This is the left half of the soft body behind an animatronic dinosaur's head, under a silicone skin. It meets the right half on the neck's mid-plane. Measured from its rear edge, where it stands about 304 mm out from the mid-plane and 860 mm high, a hoop of 12 mm steel rod carries it from inside 15 mm ahead, and a cloth gaiter laps onto the first 25 mm of its outside. In front sits the skull, its jaw hinge 285 mm ahead of that edge, 60 mm left of the mid-plane and 540 mm above the edge's lowest point. It is turned 42 degrees to the left, dipped 12 and tilted 1, and fixed relative to the neck; a 4 mm seam between them is filled later. The jaw swings down in front of the throat, to 61 degrees from the skull's length, and must not touch. It nods and turns with the neck, so weight counts. We need six a year, all to one sculpted shape.

Six identical copies of a sculpted shape call for a mould, so the half is poured in polyurethane foam.

The wall is 40 mm and the inside is hollow, which saves weight and gives the steelwork room. The hoop presses 3 mm into the soft inner face, which has no groove for it, and is glued there. The foam runs 25 mm further back than the skin, and that bare strip takes the gaiter.

At the front the foam is cut to the skull's own form with a 4 mm gap. The throat is cut back from the jaw at its widest opening by 12 mm, since foam and skin both vary.

The mould opens sideways, away from the flat mid-plane. The hollow for the turned skull would lock in that direction, so one loose mould piece forms it and draws out forwards.

The part in CadQuery (millimetres):

```python
"""Left neck foam. X runs forward, Y to the animal's left and Z up, from the floor under the neck's swing axis; the rear edge is at x = 395."""

import math
import cadquery as cq

HEAD_TURN, HEAD_DIP, HEAD_TILT = 42, 12, 1
HEAD = (cq.Location((680, 60, 2560), (0, 0, 1), HEAD_TURN) * cq.Location((0, 0, 0), (0, 1, 0), HEAD_DIP)
        * cq.Location((0, 0, 0), (1, 0, 0), HEAD_TILT))  # at the jaw hinge
JAW_ANGLE, JAW_RANGE = 56, (-38.5, 5)
SKIN, FOAM = 5, 40


class Form:
    """A body lofted through rows (ax, az, bx, bz, left, right, widest, na, nb): each section stands on the line a to b, bulges to
    its left and right, is widest at that share of the line, and is as full at a and b as na and nb say (2 is an ellipse)."""

    def __init__(self, rows, grid, domes=(0, 0), swells=()):
        self.rows = rows
        self.grid = grid  # facets along the body and round half of it
        self.domes = domes  # how deep each end is rounded; 0 leaves it open
        self.swells = swells  # (radius, height, point, point, ...) on both sides: muscles and ridges, or hollows


def upright(*rows):
    """Rows from (x, bottom, top, half width, widest, n below, n above)."""
    return tuple((x, z0, x, z1, half, half, *rest) for x, z0, z1, half, *rest in rows)


TRUNK_REAR = -1520
NECK_REAR = 420
LAP = 25
TRUNK = upright(
    (TRUNK_REAR, 1720, 3020, 440, 0.5, 2.3, 2.2), (-1350, 1650, 3075, 500, 0.5, 2.2, 2.1), (-1100, 1630, 3115, 545, 0.52, 2.1, 2.0),
    (-850, 1680, 3140, 560, 0.52, 2.1, 2.0), (-600, 1755, 3135, 530, 0.5, 2.2, 2.0), (-400, 1810, 3110, 455, 0.48, 2.4, 2.2),
    (-250, 1845, 3075, 398, 0.46, 2.5, 2.5), (0, 1880, 3000, 396, 0.45, 2.5, 2.7), (170, 1915, 2925, 385, 0.46, 2.4, 2.6),
    (320, 1970, 2885, 335, 0.49, 2.2, 2.4), (450, 2055, 2885, 290, 0.52, 2.1, 2.3), (580, 2190, 2880, 245, 0.54, 2.0, 2.2))
TRUNK_SWELLS = (
    (70, 22, (-330, 370, 2790), (-700, 470, 2760), (-1050, 500, 2640), (-1400, 470, 2520)),  # the long muscle of the back
    (45, -20, (-420, 350, 2010), (-750, 440, 2040), (-1100, 440, 2000)),  # the fold between flank and belly
    (40, -12, (-500, 300, 1900), (-1100, 340, 1830)),
    (150, 32, (15, 396, 2280), (15, 396, 2300)), (135, 58, (-10, 390, 2430), (-10, 385, 2500)), (120, 28, (-20, 380, 2560), (-25, 360, 2680)),  # the shoulder
    (95, 28, (-90, 0, 3030), (-400, 0, 3110), (-850, 0, 3140), (-1280, 0, 3090)),  # the back runs up into the sail
    (55, 13, (-420, 430, 2150), (-640, 520, 2420)), (55, 13, (-640, 480, 2140), (-870, 560, 2420)), (55, 12, (-860, 500, 2140), (-1080, 540, 2400)))  # ribs
NECK = Form(TRUNK, (8, 22), (0, 110), TRUNK_SWELLS)
SKULL = Form(upright(
    (-90, -70, 455, 215, 0.3, 2.6, 2.2), (20, -90, 470, 258, 0.25, 3, 2.1), (150, -60, 432, 272, 0.25, 3.4, 2.2), (270, -50, 388, 262, 0.28, 3.6, 2.0),
    (370, -50, 348, 205, 0.28, 3.6, 1.9), (450, -110, 292, 156, 0.3, 3.6, 2.1), (560, -190, 205, 144, 0.28, 3.6, 2.0), (680, -235, 138, 140, 0.29, 3.6, 1.9),
    (770, -220, 114, 116, 0.36, 3.4, 2.0), (830, -205, 110, 101, 0.42, 3.2, 2.2), (900, -205, 90, 104, 0.42, 3.0, 2.2)), (24, 12), (100, 90), (
    (27, 50, (350, 112, 275), (320, 120, 345), (245, 140, 362), (150, 190, 320)),  # brow
    (46, -26, (285, 190, 258), (245, 205, 258)),  # eye socket
    (22, 18, (365, 130, 240), (345, 180, 170), (270, 235, 150), (170, 240, 220)),  # its lower rim
    (22, 22, (385, 72, 322), (470, 60, 262), (620, 42, 158)),  # crests down the snout
    (46, -10, (330, 0, 368), (560, 0, 205)),
    (46, 26, (345, 225, 75), (260, 265, 80)),  # cheek boss
    (45, -16, (480, 135, 120), (600, 120, 50)),  # hollow before the eye
    (17, -20, (705, 62, 98), (680, 66, 108)),  # nostril
    (26, 9, (715, 85, 62), (650, 90, 98)),
    (30, 12, (440, 160, 20), (560, 145, -70), (700, 135, -120)),  # upper lip
    (50, -16, (110, 235, 220), (40, 240, 200)),  # hollow of the temple
    (80, 22, (-60, 0, 460), (20, 0, 470))))  # crown
LIP_LINE = ((-260, 34), (350, 34), (400, 20), (450, -18), (540, -88), (600, -124), (660, -146), (730, -146), (800, -116), (880, -122), (1050, -122))
JAW_PLAN = ((0, 272), (120, 256), (260, 212), (400, 162), (540, 122), (700, 99), (820, 98), (910, 97))  # x, half width
JAW_DEPTH = (165, 176, 168, 145, 124, 110, 112, 112)
JAW_TOP = -28
JAW_FORM = Form(upright(*((x, -depth, depth / 2, half, 2 / 3 + JAW_TOP / depth / 1.5, 2.2, 3) for (x, half), depth in zip(JAW_PLAN, JAW_DEPTH))), (14, 8), (160, 92))


def between(points, x):
    """The height of a polyline at x."""
    (x0, z0), (x1, z1) = next((pair for pair in zip(points, points[1:]) if x <= pair[1][0]), points[-2:])
    return z0 + (z1 - z0) * (x - x0) / (x1 - x0)


def middle(row):
    return row[0] + (row[2] - row[0]) * row[6], row[1] + (row[3] - row[1]) * row[6]


def shrunk(rows, inset):
    """The rows of the body that lies so much further in."""
    out = []
    for k, row in enumerate(rows):
        before, after = rows[max(k - 1, 0)], rows[min(k + 1, len(rows) - 1)]
        run, span = math.dist(middle(before), middle(after)), math.dist(row[:2], row[2:4])
        ux, uz = (row[2] - row[0]) / span, (row[3] - row[1]) / span
        rises = [(after[i] - before[i]) * ux + (after[i + 1] - before[i + 1]) * uz for i in (0, 2)] + [after[i] - before[i] for i in (4, 5)]
        a, b, left, right = (inset * min(math.hypot(1, rise / run), 1.6) for rise in rises)
        out.append((row[0] + a * ux, row[1] + a * uz, row[2] - b * ux, row[3] - b * uz, row[4] - left, row[5] - right, *row[6:]))
    return out


def closed(rows, domes, inset):
    """The rows with a dome added at each end that has one."""
    for depth in domes:
        rows = rows[::-1]
        if depth:
            last, (x, z) = rows[-1], middle(rows[-1])
            span = math.dist(last[:2], last[2:4])
            dx, dz = (last[3] - last[1]) / span, (last[0] - last[2]) / span
            way = math.copysign(depth - inset, (x - middle(rows[-2])[0]) * dx + (z - middle(rows[-2])[1]) * dz)
            for angle in map(math.radians, (30, 60, 90)):
                f, out = round(math.cos(angle), 9), way * math.sin(angle)
                rows = rows + [(*(c + (v - c) * f + d * out for v, c, d in zip(last, (x, z, x, z), (dx, dz, dx, dz))), last[4] * f, last[5] * f, *last[6:])]
    return rows


def stations(form, inset, count, span=None):
    """Rows at even steps along the body, on curves that pass through the form's rows and never overshoot them."""
    outer, rows = closed(list(form.rows), form.domes, 0), closed(shrunk(form.rows, inset), form.domes, inset)
    steps = [(math.dist(a[:2], b[:2]) + math.dist(a[2:4], b[2:4]) + math.dist((*middle(a), a[4]), (*middle(b), b[4]))) / 3 for a, b in zip(outer, outer[1:])]
    runs = [0]
    for step in steps:
        runs.append(runs[-1] + step)
    rates = [[(v - u) / h for u, v in zip(a, b)] for a, b, h in zip(rows, rows[1:], steps)]
    slopes = [rates[0], *([2 * p * q / (p + q) if p * q > 0 else 0 for p, q in zip(a, b)] for a, b in zip(rates, rates[1:])), rates[-1]]
    first, last = (between([(row[0], run) for row, run in zip(rows, runs)], x) if x is not None else runs[-1] for x in span) if span else (0, runs[-1])
    out = []
    for i in range(count + 1):
        run = first + (last - first) * i / count
        k = min(sum(run >= r for r in runs[1:]), len(steps) - 1)
        t, h = (run - runs[k]) / steps[k], steps[k]
        row = [(1 + 2 * t) * (1 - t) ** 2 * a + t * (1 - t) ** 2 * h * p + t * t * (3 - 2 * t) * b + t * t * (t - 1) * h * q
               for a, b, p, q in zip(rows[k], rows[k + 1], slopes[k], slopes[k + 1])]
        if span and i in (0, count) and span[i > 0] is not None:
            row[0] = row[2] = span[i > 0]
        out.append(row)
    return out


def swelling(point, swells):
    total, (x, y, z) = 0, (point[0], abs(point[1]), point[2])
    for radius, height, *line in swells:
        nearest = math.inf
        for a, b in zip(line, line[1:]):
            way = [v - u for u, v in zip(a, b)]
            t = min(max(sum((p - u) * w for p, u, w in zip((x, y, z), a, way)) / sum(w * w for w in way), 0), 1)
            nearest = min(nearest, math.dist((x, y, z), [u + t * w for u, w in zip(a, way)]))
        total += height * math.exp(-(nearest / radius) ** 2)
    return total


def outline(row, side, count):
    """Points and outward normals round one side of a section, from a to b."""
    span, (x, z), wide = math.dist(row[:2], row[2:4]), middle(row), row[4 if side > 0 else 5]
    if span < 1e-3:
        return [((x, 0, z), (0, 0, 0))] * (count + 1)
    ux, uz, out = (row[2] - row[0]) / span, (row[3] - row[1]) / span, []
    for j in range(count + 1):
        c, s = -math.cos(math.pi * j / count), round(math.sin(math.pi * j / count), 9)
        n, high = (row[7], span * row[6]) if c < 0 else (row[8], span * (1 - row[6]))
        size = (abs(c) ** n + s ** n) ** (-1 / n)
        up, across = math.copysign(abs(c) ** (n - 1), c) / high, s ** (n - 1) / wide
        length = math.hypot(up, across)
        out.append(((x + ux * high * c * size, side * wide * s * size, z + uz * high * c * size), (ux * up / length, side * across / length, uz * up / length)))
    return out


def surface(form, side, inset=0, span=None):
    """One side of the form as rows of points."""
    count, around = form.grid
    lines = []
    for row, outer in zip(stations(form, inset, count, span), stations(form, 0, count, span)):
        line = []
        for (point, _), (on_skin, normal) in zip(outline(row, side, around), outline(outer, side, around)):
            lift = swelling(on_skin, form.swells)
            line.append(tuple(round(p + lift * n, 4) for p, n in zip(point, normal)))
        lines.append(line)
    return lines


def facets(form, side=0, inset=0, span=None, past=0):
    """The faces of the whole form, or of one side of it with a flat back that lies so far past the middle."""
    if side:
        rings = surface(form, side, inset, span)
        rings = [[(r[0][0], -side * past, r[0][2]), *r, (r[-1][0], -side * past, r[-1][2])] for r in rings] if past else rings
        flats = [[r[0] for r in rings] + [r[-1] for r in rings[::-1]]]
        bands = [rings]
    else:
        bands = [surface(form, s, inset, span) for s in (1, -1)]
        rings, flats = [a + b[::-1] for a, b in zip(*bands)], []
    faces = [corners for band in bands for a, b in zip(band, band[1:]) for j in range(len(a) - 1) for corners in ((a[j], a[j + 1], b[j + 1]), (a[j], b[j + 1], b[j]))]
    return [corners for corners in (list(dict.fromkeys(face)) for face in faces + flats + [rings[0], rings[-1]]) if len(corners) > 2]


def sculpt(form, side=0, inset=0, span=None, past=0):
    """The form as a solid. It is lofted in flat facets of a scale's size, which the mould maker's machine can take"""
    faces = [cq.Face.makeFromWires(cq.Wire.makePolygon([cq.Vector(*p) for p in corners], close=True))
             for corners in facets(form, side, inset, span, past)]
    return cq.Workplane(obj=cq.Solid.makeSolid(cq.Shell.makeShell(faces)))


def across(points, half):
    """An outline (x, z) drawn out so far to both sides of the middle."""
    return cq.Workplane("XZ", origin=(0, half, 0)).polyline(points).close().extrude(2 * half)


SEAM = 4  # between hides that meet; filled with silicone and painted over

below_lips = across([*((x, z - SEAM) for x, z in LIP_LINE), (LIP_LINE[-1][0], -600), (LIP_LINE[0][0], -600)], 500)
skull = sculpt(SKULL, inset=-SEAM).cut(below_lips)

# The ball that the back of the jaw sweeps, in the head's frame
jaw_open = JAW_ANGLE + JAW_RANGE[1]
jaw_socket = sculpt(Form(upright((-5, -184, 184, 286, 0.5, 2.3, 2.3), (5, -184, 184, 286, 0.5, 2.3, 2.3)), (12, 10), (179, 179))).cut(
    cq.Workplane("XY", origin=(0, 0, 14)).box(800, 800, 386, centered=(True, True, False)).rotate((0, 0, 0), (0, 1, 0), jaw_open))

mouth = across(((-20, 40), (400, 40), (400, -500), (230, -500)), 300)
jaw = sculpt(JAW_FORM, inset=-3 * SEAM)
wide_open = HEAD * cq.Location((0, 0, 0), (0, 1, 0), jaw_open)

# hollow for the frame
neck_room = sculpt(Form(TRUNK, (8, 10), (0, 110)), 1, SKIN + FOAM, (NECK_REAR - LAP - 10, None), 3)

neck = sculpt(NECK, 1, SKIN, (NECK_REAR - LAP, None))
carved = neck.val().cut(
    skull.val().moved(HEAD),
    jaw_socket.val().moved(HEAD),
    mouth.val().moved(HEAD),
    jaw.val().moved(wide_open),
    neck_room.val(),
)

# without the crumbs that the tools may leave
result = cq.Workplane(obj=max(carved.Solids(), key=lambda piece: len(piece.Faces())))
```
